A motor changes the length of a toy dog through a worm that cannot be turned backward. When a child pulls or squeezes the body, the last gear has to let go. Design the pinion that does both jobs.

Datum: the middle of the rack's face, along the pinion's axis.

- Rack: module 0.8, 4.8 mm wide, with its pitch line 5.04 mm from the axis; 30.2 mm of travel a turn.
- Axis: a fixed 2 mm steel pin. A thrust face stands at −2.5.
- Driving gear: turns on the same pin, and is hollow from 5.5 to 8.4. Inside it is 10.4 mm in radius, with 18 V-shaped detents whose flanks rise 25 degrees and whose points lie 11.0 mm from the axis.
- Drive force at the rack: up to 11 N, without slipping.
- Slip: at about 30 N, the same pulled or pushed, many times over.
- 100,000 a year; no adjustment at assembly.

At 30.2 mm a turn and module 0.8 the pinion has 12 teeth, shifted by +0.3 to suit the 5.04 mm. Making the clutch's springs part of it saves a separate spring and its setting. Acetal serves for both: it is springy and slides well.

Above the teeth, a hub with two spokes carries four curved arms, each 1.6 mm thick and 2.8 mm high, reaching 60 degrees from its spoke. Two point each way round, so the clutch slips alike in both directions. Round noses of 1.3 mm radius reach 10.9 mm from the axis and rest in the detents.

To slip, 30 N at 4.8 mm must push each nose in by 0.5 mm. Over a free length of 8.5 mm that strains the arm by 1.5 × 1.6 × 0.5 / 8.5² = 1.7 %, which acetal takes repeatedly. The hub leaves 1.9 mm behind the arms for it. The slip force depends on friction and has to be measured.

The bore is narrowest in its middle, so that the core pins draw out both ways.

The part in FreeCAD (millimetres):

```python
"""Rack pinion. With the slip clutch's four spring arms, two of each hand: it lets go at about 30 N on the rack, pulled or pushed."""

import math
import FreeCAD as App
import Part
from FreeCAD import Vector

DRAFT, PIN_DRAFT = 0.7, 0.6  # ribs, posts and pockets; holes
BACKLASH = 0.05
PIN_BORE = 2.12


def polar(origin, reach, angle):
    return origin + Vector(reach * math.cos(math.radians(angle)), reach * math.sin(math.radians(angle)), 0)


RACK_MODULE, RACK_TEETH, RACK_SHIFT, RACK_FACE = 0.8, 12, 0.3, 4.8
CLUTCH_Z = (5.5, 8.3)
CLUTCH_R = 10.4
DETENT_DEPTH = 0.5
ARM_R = (8.5, 10.1)
ARM_SPAN = 60
TIP_R = 1.3
UP = Vector(0, 0, 1)
DOWN = Vector(0, 0, -1)


def peg(at, way, d, length, draft=DRAFT):
    """A round post or hole, d across at its start, that grows along way by the draft."""
    return Part.makeCone(d / 2, d / 2 + length * math.tan(math.radians(draft)), length, at, way)


def gear_outline(module, teeth, shift, backlash=BACKLASH):
    """Involute teeth of 20 degrees, the first along +X."""
    pressure, pitch = math.radians(20), module * teeth / 2
    base, root = pitch * math.cos(pressure), pitch - (1.25 - shift) * module
    tip = pitch + ((0.85 if shift > 0 else 1) + shift) * module
    thick = module * (math.pi / 2 + 2 * shift * math.tan(pressure)) - backlash

    def flank(r, way):
        roll = math.acos(min(base / r, 1))
        return polar(Vector(), r, way * math.degrees(thick / 2 / pitch + math.tan(pressure) - pressure - math.tan(roll) + roll))

    foot = max(base, root)
    middle = (foot + tip) / 2
    tooth = [
        Part.Arc(flank(foot, -1), flank(middle, -1), flank(tip, -1)).toShape(),
        Part.makeLine(flank(tip, -1), flank(tip, 1)),
        Part.Arc(flank(tip, 1), flank(middle, 1), flank(foot, 1)).toShape(),
    ]
    if base > root:
        rise = Part.makeLine(flank(root, -1), flank(base, -1))
        fall = Part.makeLine(flank(base, 1), flank(root, 1))
        tooth = [rise] + tooth + [fall]
    following = App.Rotation(UP, 360 / teeth).multVec(flank(root, -1))
    tooth.append(Part.makeLine(flank(root, 1), following))
    return Part.Face(Part.Wire([edge.rotated(Vector(), UP, 360 * k / teeth) for k in range(teeth) for edge in tooth]))


def toothed(module, teeth, shift, start, end, backlash=BACKLASH):
    outline = gear_outline(module, teeth, shift, backlash)
    return outline.translated(Vector(0, 0, start)).extrude(Vector(0, 0, end - start))


def long_bore(start, end):
    """A running bore that is narrowest in its middle."""
    return [peg(Vector(0, 0, (start + end) / 2), way, PIN_BORE - 0.02, (end - start) / 2, PIN_DRAFT) for way in (UP, DOWN)]


inner, outer = ARM_R


def arm_pair():
    """Two arms of opposite hand about +X, each with a round tip."""
    centre = Vector(0, 0, CLUTCH_Z[0])
    tip_at = CLUTCH_R + DETENT_DEPTH - TIP_R

    def meet(r):
        """The angle at which an arm's side of radius r runs into the tip."""
        return ARM_SPAN - math.degrees(math.acos((tip_at**2 + r**2 - TIP_R**2) / (2 * tip_at * r)))

    out, into = meet(outer), meet(inner)
    ends = [polar(polar(centre, tip_at, hand * ARM_SPAN), TIP_R, hand * (ARM_SPAN + 90)) for hand in (1, -1)]
    edges = [
        Part.Arc(polar(centre, outer, -out), polar(centre, outer, 0), polar(centre, outer, out)),
        Part.Arc(polar(centre, outer, out), ends[0], polar(centre, inner, into)),
        Part.Arc(polar(centre, inner, into), polar(centre, inner, 0), polar(centre, inner, -into)),
        Part.Arc(polar(centre, inner, -into), ends[1], polar(centre, outer, -out)),
    ]
    face = Part.Face(Part.Wire([edge.toShape() for edge in edges]))
    return face.extrude(Vector(0, 0, CLUTCH_Z[1] - CLUTCH_Z[0]))


def hub_outline(z, inset):
    """Hub and spokes at height z, drawn in by inset."""
    r, x, y = 6.6 - inset, (inner + outer) / 2 - inset, 2.4 / 2 - inset
    root = math.sqrt(r**2 - y**2)
    return Part.Wire([
        Part.Arc(Vector(root, y, z), Vector(0, r, z), Vector(-root, y, z)).toShape(),
        Part.makeLine(Vector(-root, y, z), Vector(-x, y, z)),
        Part.makeLine(Vector(-x, y, z), Vector(-x, -y, z)),
        Part.makeLine(Vector(-x, -y, z), Vector(-root, -y, z)),
        Part.Arc(Vector(-root, -y, z), Vector(0, -r, z), Vector(root, -y, z)).toShape(),
        Part.makeLine(Vector(root, -y, z), Vector(x, -y, z)),
        Part.makeLine(Vector(x, -y, z), Vector(x, y, z)),
        Part.makeLine(Vector(x, y, z), Vector(root, y, z)),
    ])


pinion = toothed(RACK_MODULE, RACK_TEETH, RACK_SHIFT, -RACK_FACE / 2, CLUTCH_Z[0], 0.08)
arms = arm_pair()
# hub and spokes
taper = (CLUTCH_Z[1] - CLUTCH_Z[0]) * math.tan(math.radians(DRAFT))
hub = Part.makeLoft([hub_outline(CLUTCH_Z[0], taper), hub_outline(CLUTCH_Z[1], 0)], True, True)
pinion = pinion.multiFuse([hub, arms, arms.rotated(Vector(), UP, 180)]).removeSplitter()
for bore in long_bore(-RACK_FACE / 2, CLUTCH_Z[1]):
    pinion = pinion.cut(bore)

result = pinion.removeSplitter()
Part.show(result)
```
